Design the pawl that stops the ratchet wheel of a winch brake and so holds the whole load.

- Datum: the wheel's axis, with y running through the tooth face being held. That face is radial, from 33.5 to 38 mm. The gap beside it is 2.6 mm wide at the root, and the next tooth's back slopes up from there, to the full 38 mm radius at x = 6.9 mm.
- Pivot: a 10 mm pin at x = 36, y = 38.5 mm.
- Along the pin, the free width is 5.3 mm, within the wheel's 6 mm thickness.
- A spring wire, 1 mm thick and parallel to the pin, presses on the pawl from outside. Its centre is 19.2 mm from the pin toward the tooth and 8.5 mm further out than the pin.
- Load: 1.55 kN from the tooth, toward the pivot. The load must never throw the pawl out.
- It clicks over every tooth while winding.
- Outdoor use, 30,000 a year.

The tooth pushes at a mean radius of about 35.75 mm, while the pivot lies at 38.5 mm. That offset of 2.75 mm makes the load draw the nose deeper into the gap.

The nose is flat against the tooth and 2.4 mm wide at its tip, so it reaches the root with its corners rounded. Behind it the underside rises to 38.3 mm, to clear the next tooth. This leaves a neck about 6.9 mm deep, offset from the push by some 6 mm, which sees roughly 280 MPa.

At the pivot, an 11 mm radius boss surrounds a 10.2 mm hole, with 5.9 mm of metal all round. The back is flat, 8 mm outside the pivot, for the spring to lie on.

The outline is constant through the thickness, so I blank it from 5 mm 16MnCr5 plate. It is case hardened to 56 HRC against the clicking, with a tougher core, then zinc plated. Within a few hours of plating it must be baked at about 200 °C, to drive out the hydrogen that could otherwise crack so hard a case under load.

The part in CadQuery (millimetres):

```python
"""Pawl. The origin is the pivot's centre; the wheel's axis lies at x = -36, y = -38.5."""

import cadquery as cq

WHEEL_R = 38
WHEEL_ROOT = 33.5
PAWL_AT = cq.Vector(36, 38.5)
PAWL_BOSS = 11
PIVOT_D = 10
PAWL_T, PAWL_BACK = 5, 8

back = PAWL_AT.y + PAWL_BACK
nose = [(0, WHEEL_ROOT + 0.05), (2.4, WHEEL_ROOT - 0.05), (7, WHEEL_R + 0.3), (PAWL_AT.x, WHEEL_R - 3), (PAWL_AT.x, back), (10, back), (0, WHEEL_R + 4)]

boss = cq.Workplane("XY").circle(PAWL_BOSS).extrude(PAWL_T)
pawl = (
    cq.Workplane("XY", origin=(-PAWL_AT.x, -PAWL_AT.y, 0))
    .polyline(nose)
    .close()
    .extrude(PAWL_T)
    .union(boss)
)

# the tip of the nose
pawl = (
    pawl.edges("|Z")
    .filter(lambda e: e.Center().y + PAWL_AT.y < WHEEL_ROOT + 1 and e.Center().x < -PAWL_BOSS)
    .fillet(0.9)
)
# the other corners, and where the arm meets the boss
pawl = (
    pawl.edges("|Z")
    .filter(lambda e: e.Center().y + PAWL_AT.y > WHEEL_ROOT + 2 and e.Center().x < 0)
    .fillet(3)
)

pivot = cq.Workplane("XY").circle(PIVOT_D / 2 + 0.1).extrude(PAWL_T)
result = pawl.cut(pivot)
```
